If the steering controller of a floor scrubber fails, posts must stop the wheel just past its working range of 90° each way. Two are fixed under a plate at 105° to either side of straight ahead, the third stands on a disc that turns below it, straight ahead at rest; all lie 79 from the steering axis, each over a hole for an M8 screw, which reaches 11 to 14 into the post. Plate and disc are 54 apart, a fixed hub flange reaches out to a radius of 68, the steering can push with 120 N m, and 1,200 posts are needed a year.

One design serves all three places, because plate and disc ask for the same thing. It is S235 bar, 16 across and 34 long, turned, tapped, parted off and zinc-plated.

The diameter sets the angle. Two 16 mm posts at a radius of 79 touch when they are 11.6° apart, so the wheel stops at 93°, 3° past its range. It also leaves 3 to the hub's flange. The length gives an overlap of 34 + 34 - 54 = 14.

The force is 120 / 0.079 = 1,520 N. Even at the very tip it bends the threaded root with 1,520 × 34 / 377 = 137 MPa, under the steel's 235. The blind M8 thread is 18 deep, so the longest screw can't reach its end, and the last 10 mm of the tip stay solid.

The part in CadQuery (millimetres):

```python
"""Stop post."""

import cadquery as cq

PITCH = {3: 0.5, 4: 0.7, 5: 0.8, 6: 1, 8: 1.25, 10: 1.5, 16: 1.5}
POST_THREAD = 18
STOP_POST = (16, 34)


def tap_blind(d, depth):
    """Blind thread up from the origin, drilled three pitches deeper."""
    core = d - PITCH[d]
    end = depth + 3 * PITCH[d]
    drilled = (
        cq.Workplane("XZ")
        .polyline([(0, 0), (core / 2, 0), (core / 2, end), (0, end + 0.3 * core)])
        .close()
        .revolve(360, (0, 0), (0, 1))
    )
    return drilled.union(cq.Workplane("XY").circle(d / 2).extrude(depth))


d, h = STOP_POST

result = (
    cq.Workplane("XY")
    .circle(d / 2)
    .extrude(h)
    .faces("<Z")
    .edges()
    .chamfer(0.5)
    .faces(">Z")
    .edges()
    .chamfer(1)
    .cut(tap_blind(8, POST_THREAD))
)
```
